A motor drive's terminal cover is sealed against dust and hose jets (IP55) by this part, which comes off with the cover at each yearly inspection and must seal again afterwards.

Datum: the cover's outer edge, a rectangle of 330 x 426.5 mm.

- The cover presses with two parallel ribs, centred 7.5 and 12 mm inside the edge and 1.6 mm thick at their tips. At the corners they curve about points 18 mm inside both edges.
- The opposite face is a painted steel rim, flat from 3 to 18 mm inside the edge.
- With the cover closed, 2.6 mm remain between rib tips and rim. Stops on the cover set this gap.
- Six latch springs supply 245 N in all. The seal must take less, or the stops do not reach the rim.
- Surroundings: 40 °C, damp.
- Needed: 2,000 a year.

Gap and latch force decide this seal. A thickness of 4 mm is squeezed to 2.6 mm, or 35%, which leaves some squeeze where rim or cover is not quite flat.

The strip is 7 mm wide. The ribs' tips span 6.1 mm, so it extends 0.45 mm past them on both sides, and it lies wholly on the flat of the rim. Its corners curve about the same points as the ribs.

Along its centre line the strip is about 1,420 mm long, so its area is 1,420 x 7 = 9,900 mm². The springs' 245 N spread over that are 25 kPa, the most the foam may resist at this squeeze. An extra-soft closed-cell EPDM foam is therefore chosen; it should take about 210 N, still to be tested. Closed cells keep water from soaking through.

It is cut as one closed frame, 317.5 x 414 mm, on a steel-rule die, so there is no joint to leak. A self-adhesive face holds it on the cover's ribs.

The part in FreeCAD (millimetres):

```python
"""Lower gasket."""

import FreeCAD as App
import Part
from FreeCAD import Vector

WIDTH = 330
BOX_BOTTOM = 30
SEAM = 457
COVER_GAP = 0.5
LOWER_SPAN = (BOX_BOTTOM, SEAM - COVER_GAP)
SEAL_RIBS = (7.5, 12)
SEAL_WIDTH = 7
SEAL_FREE = 4
SEAL_CORNER = 18


def grown(size, margin):
    return (size[0] + 2 * margin, size[1] + 2 * margin)


def rounded_plate(size, thickness, radius):
    """A flat plate centred on the origin, with rounded corners."""
    plate = Part.makeBox(size[0], size[1], thickness, Vector(-size[0] / 2, -size[1] / 2, 0))
    corners = [e for e in plate.Edges if e.BoundBox.ZLength > thickness / 2]
    return plate.makeFillet(radius, corners)


def make_frame(outside, width, thickness, radius):
    """A flat rectangular ring; radius is that of the outer corners."""
    frame = rounded_plate(outside, thickness, radius)
    opening = rounded_plate(grown(outside, -width), thickness, max(radius - width, 1))
    return frame.cut(opening)


span = LOWER_SPAN

# Stuck on the cover's two sealing ribs, which sink into it; it comes off with the cover
inset = (sum(SEAL_RIBS) - SEAL_WIDTH) / 2

result = make_frame(grown((WIDTH, span[1] - span[0]), -inset), SEAL_WIDTH, SEAL_FREE, SEAL_CORNER - inset)
Part.show(result)
```
